- Lower half of a robotic mower's sealed housing, carrying an 11 kg machine through rain and hosing; 30,000 a year.
- Datum: x rearward, y from the centreline, z from the ground.
- Lid: closes at z 150 on a 4 mm sponge cord, with 12 screws outside it.
- Drives: axis x 152, z 108.4; mounts seat at y ±157, with 48 mm spigots, 47 × 2 O-rings, screws on a 50 mm square.
- Casters: 10 mm stems at x −185, y ±159, in 12 mm bushes with flanges at z 115 and 150. A kerb pushes one with 140 N at z 42.
- Cutter, x −57: hangs through an 80 mm opening at z 125; guide rods 6 mm, y ±48; frame feet x −71 and −43, y ±86, z 139.5. Its shield, 232 mm across, rises to z 90. A rubber bellows seals the opening, clamped from below by six screws on a 132 mm circle.
- Battery 100 × 74 × 38 mm, centred at x 156, enters from below. Circuit board above it, z 134. A hatch with a foam pad closes the bay, with screws at x 122 and 190, y ±52; a strap holds the battery from above, with screws at x 94 and 218, y ±24, z 76.
- Floor: switch 23 mm, vent 12 mm, x 222, y −114 and 114.
- Nose: the charging contacts' holder sits at z 150, with screws at x −234, y ±68; its wires enter by a grommet in an 8 mm hole, y 0, z 128.

The housing needs stiffness and steady seal faces in the wet, so I mould it in PP-GF30 with 3.5 mm walls and 1.5 degrees of draft.

The floor has two levels. In front it lies at z 108, above the raised shield. Behind x 64, just clear of the shield's rear edge at x 59, it drops to z 62 to take the battery. Two keels stiffen the step.

The rim's groove is 2.8 mm deep, which squeezes the 4 mm cord by 30 per cent.

Each drive port is a round boss, formed by a side slide. An 18 degree lead-in guides the O-ring to its seat.

A kerb load of 140 N at z 42 puts 140 × (150 − 42) / 35 = 430 N on a caster's lower bush. Each caster tower therefore hangs on two ribs and a top web.

Screws driven from below end in blind bosses, so they open no path for water. Hollow towers carry the board at the outer corners.

CAD program (build123d, mm):

```python
"""Tub."""

import math
from functools import cache
from build123d import *
from build123d.topology import SkipClean

AXLE_X = 152
AXLE_Z = 108.4                          # the wheel stands on the heel of a cleat
SPINDLE_X = -57                         # cutter, height cam and knob share this axis
BIG, SMALL = (3.9, 3.1, 4.5, 8), (2.9, 2.3, 3.4, 6)
INSIDE, OUTSIDE = 0.5, 1.5                  # radii inside and outside a corner, in walls
ROOT_R = 1
WALL, RIM_Z, TUB_DRAFT = 3.5, 150, 1.5
TUB_PLAN, TUB_R = [(-215, 92), (-161, 146), (255, 146)], 26
FRONT_FLOOR, REAR_FLOOR, STEP_X = 108, 62, 64
WELL_Z, WELL_D, WELL_BORE = 125, 148, 80                    # the raised well that the bellows hangs in
GROOVE = (0.2, 5.4, 2.8)
GROOVE_R = 0.6
LIP_RADIUS = 1.5                                            # at the root of the lid's lip, and on the tub's edge beside it
LID_SCREWS = [(-228, 46), (-135, 159), (-45, 159), (55, 159), (228, 159), (268, 76)]
FLOOR_CLIPS = [(-110, -112), (20, -112)]
KEEL_Y = 134
KEEL_X = -100
SWITCH_AT, SWITCH_D, VENT_AT, GROMMET_Z, GROMMET_D = (222, -114), 23, (222, 114), 128, 8
BATTERY_X = 156
BATTERY_SIZE = (100, 74, 38)
HATCH_SCREWS = [(BATTERY_X - 34, 52), (BATTERY_X + 34, 52)]
STRAP_Z = 76
STRAP_SCREWS = [(94, 24), (218, 24)]
MAIN_Z = 134
MAIN_TOWERS = [(106, 78), (224, 78)]
GEAR_Y = 157
MOUNT_PITCH = 25
PORT_D = 48
PORT_GLAND, PORT_LEAD = (50.8, 2.6), (2, 18)                                    # seat of a 47 x 2 O-ring, across and long; its lead-in to ISO 3601-2, long and degrees
CASTER_X = -185
CASTER_Y = 159
TOWER_Z = 115
ARM_ROOTS = [(-178, 123), (-157, 138)]
ARM_REACH = 40
BUSH = (10.2, 12, 7, 18, 1)
BUSH_FIT = 0.08
STROKE = 20
CLAMP_SCREWS = [polar(66, a) for a in range(0, 360, 60)]
ROD_Y = 48
ROD_D = 6
ROD_Z = 127
SLIDE_BUSH, SLIDE_Z = (6.2, 8, 8, 12, 1), (157, 199)        # two bushes on the left rod guide the cup; the right rod only keeps it from turning
FRAME_Z = (139.5, 210)
FRAME_SCREWS = [(-14, 86), (14, 86)]
HOLDER_SCREW = (-234, 68)
CUT = Mode.SUBTRACT
SIDES = (-1, 1)


def tan(degrees):
    return math.tan(math.radians(degrees))


def polar(r, degrees, at=(0, 0)):
    return at[0] + r * math.cos(math.radians(degrees)), at[1] + r * math.sin(math.radians(degrees))


def pairs(points):
    """Each point and its twin on the other side of the mower."""
    return [(p[0], s * p[1], *p[2:]) for p in points for s in (SIDES if p[1] else (1,))]


def whole(half):
    """A closed outline from its half on +y."""
    return [*half, *((p[0], -p[1], *p[2:]) for p in half[::-1] if p[1])]


def outline(*runs):
    """A closed flat face: a list of points is a curve through them, a single point a corner."""
    edges, last, first = [], None, None
    for run in runs:
        points = [Vector(p) for p in (run if isinstance(run, list) else [run])]
        first = points[0] if first is None else first
        if last is not None and (last - points[0]).length > 1e-6:
            edges.append(Edge.make_line(last, points[0]))
        if len(points) > 1:
            edges.append(Edge.make_spline(points))
        last = points[-1]
    if (last - first).length > 1e-6:
        edges.append(Edge.make_line(last, first))
    return Face(Wire(edges))


def rounded(points, r):
    """A flat polygon with round corners."""
    face = outline(*points)
    return face.fillet_2d(r, face.vertices())


def upright(face, z0=0, z1=320):
    return Solid.extrude(face.moved(Location((0, 0, z0))), (0, 0, z1 - z0))


def across(face, y0=-300, y1=300):
    """A side view (x, z) drawn out along y."""
    return Solid.extrude(Plane.XZ.offset(-y0) * face, (0, y1 - y0, 0))


def turned(*points):
    """A body of revolution about z through (radius, z); a third number rounds that corner."""
    profile = outline(*(p if isinstance(p, list) else p[:2] for p in points))
    for r, z, radius in (p for p in points if isinstance(p, tuple) and p[2:]):
        profile = profile.fillet_2d(radius, [profile.vertices().sort_by_distance((r, z))[0]])
    return Solid.revolve(Plane.XZ * profile, 360, Axis.Z)


def cone(at, d0, d1, z0, z1):
    plane = Plane((at[0], at[1], z0))
    return Solid.make_cylinder(d0 / 2, z1 - z0, plane) if d0 == d1 else Solid.make_cone(d0 / 2, d1 / 2, z1 - z0, plane)


def peg(at, d, z_tip, z_root, draft=0.75):
    """A boss or a core pin: d across at its tip, and wider toward its root."""
    root = d + 2 * abs(z_root - z_tip) * tan(draft)
    return cone(at, d, root, z_tip, z_root) if z_root > z_tip else cone(at, root, d, z_root, z_tip)


def one(shapes):
    """The largest solid of a result."""
    return max((s for shape in (shapes if isinstance(shapes, list) else [shapes]) for s in shape.solids()), key=lambda s: s.bounding_box(optimal=False).diagonal)


def less(first, *others):
    with SkipClean():
        return one(first.cut(*others))


def boss(at, z_tip, z_root, screw=BIG):
    """A screw boss, cored down to the wall that it stands on."""
    return less(peg(at, screw[3], z_tip, z_root, 0.6), pilot(at, z_tip, z_root + math.copysign(0.5, z_root - z_tip), screw))


def pilot(at, z_mouth, z_end, screw=BIG):
    """The core pin of a pilot hole."""
    start = z_mouth - math.copysign(0.5, z_end - z_mouth)
    return peg(at, screw[1] + 0.1 - 2 * abs(z_end - start) * tan(0.55), z_end, start, 0.55)


def hole(at, d, z0, z1):
    return cone(at, d, d, min(z0, z1), max(z0, z1))


def grown(points, by):
    """A polygon with every side moved outward."""
    corners = [Vector(p) for p in points]
    sides = list(zip(corners, corners[1:] + corners[:1]))
    turn = math.copysign(1, sum(a.cross(b).Z for a, b in sides))
    outward = [(b - a).normalized().cross(Vector(0, 0, turn)) for a, b in sides]
    moved = [p + (a + b) * (by / (1 + a.dot(b))) for p, a, b in zip(corners, outward[-1:] + outward[:-1], outward)]
    return [(p.X, p.Y) for p in moved]


def oblong(x0, x1, half):
    return [(x0, -half), (x1, -half), (x1, half), (x0, half)]


def walled(face, z0, z1, degrees):
    """A flat outline at z0 drawn to z1, narrowing on its way. Its sides are true planes and cones, and so take a fillet."""
    prism = upright(face, z0, z1)
    sides = [f for f in prism.faces() if abs(f.normal_at().Z) < 0.5]
    return prism.draft(sides, Plane((0, 0, z0), z_dir=(0, 0, z1 - z0)), degrees)


def creases(shape, where=lambda p: True, inside=True):
    """The sharp inside (or outside) corners whose middles lie where they should."""
    sides = {}
    for face in shape.faces():
        for edge in face.edges():
            if where(edge @ 0.5):
                sides.setdefault(edge, []).append((face.normal_at(edge @ 0.5), edge % 0.5))
    turns = {edge: both[0][0].cross(both[1][0]).dot(both[0][1]) for edge, both in sides.items() if len(both) == 2}
    return [edge for edge, turn in turns.items() if (-turn if inside else turn) > 0.3]


def at_height(*heights):
    """For creases: at one of these heights."""
    return lambda p: any(abs(p.Z - z) < 0.01 for z in heights)


def tapered(points, z0, z1, degrees):
    """A flat-sided prism on an outline at z0, narrowing toward z1."""
    low, high = [[(*p, z) for p in corners] for corners, z in ((grown(points, 0), z0), (grown(points, -abs(z1 - z0) * tan(degrees)), z1))]
    sides = zip(low, low[1:] + low[:1], high[1:] + high[:1], high)
    return Solid(Shell([Face(Wire.make_polygon(corners)) for corners in (low, high, *sides)])).fix()


def rib(a, b, thick, z_tip, z_root, draft=0.6):
    """A straight wall from a to b, thick at its tip."""
    a, b = Vector(a[:2]), Vector(b[:2])
    side = Vector(0, 0, thick / 2).cross((b - a).normalized())
    return tapered([a - side, b - side, b + side, a + side], z_tip, z_root, -draft)


def tub_plan(out=0):
    return rounded(grown(whole(TUB_PLAN), out), TUB_R + out)


def on_axle(side, y, turn=0):
    """The place on the drive axle at y on that side, with z pointing outward."""
    return Location((AXLE_X, side * y, AXLE_Z)) * Rot(0, turn, 0) * Rot(-90 * side, 0, 0)


def grommet_hole(reach=3):
    return Solid.make_cylinder(GROMMET_D / 2, reach + WALL + 2, Plane((TUB_PLAN[0][0] - reach, 0, GROMMET_Z), z_dir=(1, 0, 0)))


MOUNT_SCREWS = [(a * MOUNT_PITCH, b * MOUNT_PITCH) for a in SIDES for b in SIDES]
BAY = oblong(BATTERY_X - BATTERY_SIZE[0] / 2, BATTERY_X + BATTERY_SIZE[0] / 2, BATTERY_SIZE[1] / 2)
CUTTER_FEET = [(SPINDLE_X + x, y) for x, y in pairs(FRAME_SCREWS)]


def bend_radii(wall, inner):
    """Of a shell's outer body, or of the room in it: the radii of its inside and its outside corners. The wall stays even round both."""
    return (INSIDE * wall, OUTSIDE * wall)[::-1 if inner else 1]


@cache
def tub_body(wall=0):
    floor, slant, (hollow, full) = FRONT_FLOOR + wall, wall * 1.02, bend_radii(WALL, wall)
    with BuildPart() as body:
        add(walled(tub_plan(-wall + bool(wall) * tan(TUB_DRAFT)), RIM_Z + bool(wall), REAR_FLOOR + wall, TUB_DRAFT))
        add(across(outline((-300, floor), (STEP_X + slant - 0.2 * wall, floor), (STEP_X + slant + 0.2 * (FRONT_FLOOR - 40), 40), (-300, 40))), mode=CUT)
        add(cone((SPINDLE_X, 0), WELL_D + 2 * wall + 3, WELL_D + 2 * wall, FRONT_FLOOR - 1, WELL_Z + wall), mode=CUT)
        fillet(creases(body.part), hollow)
        fillet(creases(body.part, lambda p: p.Z < RIM_Z, inside=False), full)
    return body.part


def port():
    """The bore for a motor mount's spigot. Its O-ring slides down a lead-in with round edges into the seat."""
    r, seat, (lead, angle) = PORT_D / 2, PORT_GLAND[0] / 2, PORT_LEAD
    mouth, floor = seat + lead * tan(angle), -lead - PORT_GLAND[1]
    return turned((0, 1), (mouth + 1, 1), (mouth + 1, 0), (mouth, 0, 0.3), (seat, -lead, 1), (seat, floor, 0.3), (r + 0.15, floor), (r, -18), (0, -18))


def bush_bore(z0, z1, bush=BUSH):
    """Seats for two flanged bushes, each with its lead-in, and the cored way between them."""
    r, deep = (bush[1] - BUSH_FIT) / 2, bush[2] - bush[4]
    seat = [(0, -1), (r + 0.35, -1), (r + 0.35, 0), (r + 0.03, 0.4), (r, 2.8), (r, deep - 0.3)]         # radius, depth
    return turned(*((a, z0 + d) for a, d in (*seat, (r - 0.15, deep + 0.8), (r - 0.75, deep + 0.8))), *((a, z1 - d) for a, d in (*seat, (r - 0.15, deep + 0.5))[::-1]))


front, rear, deep = FRONT_FLOOR + WALL, REAR_FLOOR + WALL, RIM_Z - GROOVE[2] - WALL
with BuildPart() as tub:
    add(tub_body())
    add(walled(tub_plan(GROOVE[1] + 2.6), RIM_Z, deep, 1))
    fillet(creases(tub.part, at_height(deep)), INSIDE * WALL)
    # two keels stiffen the step in the floor
    add([rib((KEEL_X, s * KEEL_Y), (STEP_X + 10.5, s * KEEL_Y), 2.2, REAR_FLOOR + 8, FRONT_FLOOR + 1) for s in SIDES])
    # ports for the gearmotors
    for s in SIDES:
        add([on_axle(s, GEAR_Y) * p for p in (peg((0, 0), PORT_D + 8, 0, -14), *(peg(p, BIG[3], 0, -14) for p in MOUNT_SCREWS))])
    fillet(creases(tub.part), ROOT_R)
    # ears for the lid's screws and the contact holder
    ears = pairs([*LID_SCREWS, HOLDER_SCREW])
    add([peg(p, 8.4, RIM_Z - 13, RIM_Z) for p in ears])
    for x, y in ears:
        inward = (x, y - math.copysign(14, y)) if abs(y) > TUB_PLAN[-1][1] else (x - math.copysign(20 if x == HOLDER_SCREW[0] else 14, x), y)
        add(rib((x, y), inward, 2.4, RIM_Z - 12, RIM_Z))
    # arms and towers for the casters
    for s in SIDES:
        at = (CASTER_X, s * CASTER_Y)
        add(peg(at, BUSH[1] + 5.4, TOWER_Z, RIM_Z))
        roots = [(x, s * y) for x, y in ARM_ROOTS]
        add([rib(at, root, 2.6, TOWER_Z + 3, RIM_Z) for root in roots])
        add(tapered([at, *roots], RIM_Z, RIM_Z - WALL, 0))
    add(tub_body(WALL), mode=CUT)
    fillet(creases(tub.part, lambda p: math.hypot(p.X - CASTER_X, abs(p.Y) - CASTER_Y) < ARM_REACH and p.Z < RIM_Z - 1), ROOT_R)
    fillet(tub.faces().sort_by(Axis.Z)[-1].inner_wires().sort_by(SortBy.LENGTH)[-1].edges(), LIP_RADIUS)        # leads the lid's lip in
    add(less(upright(tub_plan(GROOVE[1]), RIM_Z - GROOVE[2], RIM_Z + 1), upright(tub_plan(GROOVE[0]))), mode=CUT)
    fillet(creases(tub.part, at_height(RIM_Z - GROOVE[2])), GROOVE_R)
    # the feet of the cutter's frame, the seats of its rods and the blind bosses of the bellows' clamp
    clamp = [(SPINDLE_X + x, y) for x, y in CLAMP_SCREWS]
    add([boss(p, FRAME_Z[0], front) for p in CUTTER_FEET])
    add([peg((SPINDLE_X, s * ROD_Y), 11, SLIDE_Z[0] - SLIDE_BUSH[4] - STROKE, WELL_Z + 1) for s in SIDES] + [peg(p, SMALL[3] + 0.4, WELL_Z + 9.6, WELL_Z + 1) for p in clamp])
    add([rib(polar(WELL_D / 2 + 2, a, (SPINDLE_X, 0)), polar(reach, a, (SPINDLE_X, 0)), 1.8, front + 10, front - 1) for a, reach in ((0, 116), (40, 150), (-40, 150), (140, 172), (-140, 172), (180, 155.5))])
    # bosses for the battery strap, hollow towers for the main board
    add([boss(p, STRAP_Z, rear) for p in pairs(STRAP_SCREWS)])
    # the battery's bay is open below; the hatch's screws end in blind bosses
    add(tapered(grown(BAY, 2.9), rear - 1, rear + 6, 0.6))
    add([rib((x, math.copysign(BATTERY_SIZE[1] / 2 + 1.6, y)), (x, math.copysign(142.5, y)), 2, rear + 5, rear - 1) for x, y in pairs(HATCH_SCREWS)])
    add([peg(p, BIG[3], REAR_FLOOR + 12.6, rear - 1) for p in pairs(HATCH_SCREWS)])
    add([shape for p in pairs(MAIN_TOWERS) for shape in (peg(p, 11, MAIN_Z - 10, rear - 1, 1.5), peg(p, SMALL[3], MAIN_Z, MAIN_Z - 11))])
    fillet(creases(tub.part, at_height(front, WELL_Z + WALL)), ROOT_R)
    fillet(creases(tub.part, lambda p: p.X > STEP_X + 16 and rear - 1 < p.Z < rear + 8), ROOT_R)
    for x, y in FLOOR_CLIPS:        # clips for the charging wires
        add([rib((x, y + a), (x, y + b), 2, front + 16, front - 1) for a, b in ((-6, -1.2), (1.2, 6))])
    add([tapered(grown(BAY, 0.5), REAR_FLOOR - 1, rear + 7, -0.6), *(pilot(p, REAR_FLOOR, REAR_FLOOR + 10.4) for p in pairs(HATCH_SCREWS))], mode=CUT)
    add([cut for p in pairs(MAIN_TOWERS) for cut in (peg(p, 5.6, MAIN_Z - 13, REAR_FLOOR - 1, 1.5), pilot(p, MAIN_Z, MAIN_Z - 10.4, SMALL))], mode=CUT)
    add([peg((SPINDLE_X, 0), WELL_BORE, WELL_Z - 1, WELL_Z + WALL + 1), *(pilot(p, WELL_Z, WELL_Z + 7.4, SMALL) for p in clamp)], mode=CUT)
    r, mouth = ROD_D / 2 - 0.03, SLIDE_Z[0] - SLIDE_BUSH[4] - STROKE
    add([Location((SPINDLE_X, s * ROD_Y)) * turned((0, ROD_Z), (r, ROD_Z), (r, mouth - 0.5), (r + 0.5, mouth), (0, mouth)) for s in SIDES], mode=CUT)
    add([pilot(p, RIM_Z, RIM_Z - 11.2) for p in ears], mode=CUT)
    for s in SIDES:
        add(Location((CASTER_X, s * CASTER_Y)) * bush_bore(TOWER_Z, RIM_Z), mode=CUT)
        add([on_axle(s, GEAR_Y) * p for p in (port(), *(pilot(p, 0, -12) for p in MOUNT_SCREWS))], mode=CUT)
    add([hole(p, d, REAR_FLOOR - 1, rear + 1) for p, d in ((SWITCH_AT, SWITCH_D + 0.2), (VENT_AT, 12))] + [grommet_hole()], mode=CUT)

result = tub.part
```
